- Job: protect the encoder at the back of a motor from knocks, dust and drips, and hold its cable's gland.
- Datum: the motor's flat back, rearward positive.
- Seat: a plastic base with its floor at 2.5 mm, inside a rim of 83.3 mm bore and 90 mm outside, 3.9 mm high.
- Screws: four M3 × 12 at radius 33.5 mm, at 60°, 120°, 240° and 300° from the horizontal. They pass the base and need about 5 mm in the motor's threads.
- Inside: a board 75 mm wide and 44 mm high, from 5.5 to 7.1 mm; a turning shaft end to 18 mm; wires to 20.6 mm.
- Gland: M12 × 1.5, 15 mm hexagon, pointing straight up.
- Room: 50 mm behind the motor's back.
- Volume: 5,000 a year.

A gland that is tightened and tugged wants a metal thread, and the cover has to take knocks. Die-cast A380 gives both in one piece; only the gland's pad is then machined.

The shell is Ø85 mm with 2.5 mm walls. Its inside ends 22.5 mm behind the motor, just past the wires. A spigot of Ø83 mm enters the rim and bears on the base's floor all round, while the shoulder stays 0.1 mm clear of the rim. The dust path is closed at one defined face, though without an O-ring.

A round wall can't seat a hexagon, so a flat pad, 37 mm wide, lies 43 mm above the axis. The wall is thickened inward there to nearly 7 mm, over four turns of thread.

The screws stand in columns 1.6 mm clear of the board's edge. Their heads sit deep in 6.2 mm wells, 7 mm from the motor's back, which leaves 5 mm of each screw for the thread.

The part in build123d (millimetres):

```python
"""Encoder cover. z runs rearward from its shoulder, which lies 4 mm behind the motor's back; y is up."""

from math import cos, radians, sin
from build123d import *

FRAME = 110
STOCK = 0.6  # on the gland's pad, for machining
DRAFT_OUT, DRAFT_IN, DRAFT_PIN = 1, 3, 2
BOSS_R = 33.5
BASE_H = 4
COVER_D, COVER_L, COVER_EDGE = 85, 21, 1.5
PAD_W, PAD_AT, PAD_R = 37, 43, 2
BASE_T = 2.5
COVER_WALL, COVER_SPIGOT, PAD_INSIDE = 2.5, 83, 36.5
COVER_SCREWS, COLUMN_D, WELL_D, COVER_SEAT = (60, 120, 240, 300), 10.5, 6.2, 3
GLAND_D = 12
GLAND_THREAD = 8
M3_CLEAR = 3.4


def polar(r, angle):
    return r * cos(radians(angle)), r * sin(radians(angle))


def disc(diameter, z=0.0, at=(0, 0)):
    return Face(Wire.make_circle(diameter / 2, Plane((*at, z))))


COLUMNS = [polar(BOSS_R, a) for a in COVER_SCREWS]
COVER_LIP = BASE_H - BASE_T


def cover_room():
    """The core inside the encoder cover."""
    with BuildPart() as room:
        with BuildSketch(Plane.XY.offset(-COVER_LIP)) as mouth:
            Circle(COVER_D / 2 - COVER_WALL)
            with Locations((0, PAD_INSIDE)):
                Rectangle(PAD_W, PAD_W, align=(Align.CENTER, Align.MIN), mode=Mode.SUBTRACT)
            for angle in COVER_SCREWS:
                with Locations(polar(BOSS_R + COLUMN_D / 2, angle)):
                    SlotCenterToCenter(COLUMN_D, COLUMN_D, rotation=angle, mode=Mode.SUBTRACT)
            fillet([v for v in mouth.vertices() if Vector(v).length > BOSS_R + 2 and abs(v.Y) > 1], 1.5)
        extrude(amount=COVER_LIP + COVER_L - COVER_WALL, taper=DRAFT_PIN)
        fillet(room.faces().sort_by(Axis.Z)[-1].edges(), 0.6)
    return room.part


def cast_encoder_cover():
    """Parted at its shoulder (z = 0), which stays 0.1 mm clear of the base's rim."""
    with BuildPart() as cover:
        with BuildSketch():
            Circle(COVER_D / 2)
            with Locations((0, PAD_AT + STOCK + 0.2)):
                RectangleRounded(PAD_W, PAD_W, PAD_R + 1, align=(Align.CENTER, Align.MAX))
        extrude(amount=COVER_L, taper=DRAFT_OUT)
        fillet(cover.faces().sort_by(Axis.Z)[-1].edges(), COVER_EDGE)
        extrude(disc(COVER_SPIGOT), amount=-COVER_LIP, taper=DRAFT_IN)
        add(cover_room(), mode=Mode.SUBTRACT)
        for at in COLUMNS:
            extrude(disc(WELL_D, COVER_SEAT, at), amount=COVER_L - COVER_SEAT, taper=-1.5, mode=Mode.SUBTRACT)
            extrude(disc(M3_CLEAR, -COVER_LIP, at), amount=COVER_LIP + COVER_SEAT, taper=-DRAFT_IN, mode=Mode.SUBTRACT)
    return cover.part


pad = Plane((0, PAD_AT, COVER_L / 2), x_dir=(1, 0, 0), z_dir=(0, 1, 0))
with BuildPart() as cover:
    add(cast_encoder_cover())
    extrude(pad * disc(FRAME), amount=2, mode=Mode.SUBTRACT)
    with Locations(pad):
        Hole(GLAND_D / 2, GLAND_THREAD)  # M12 x 1.5 for the gland

result = cover.part
```
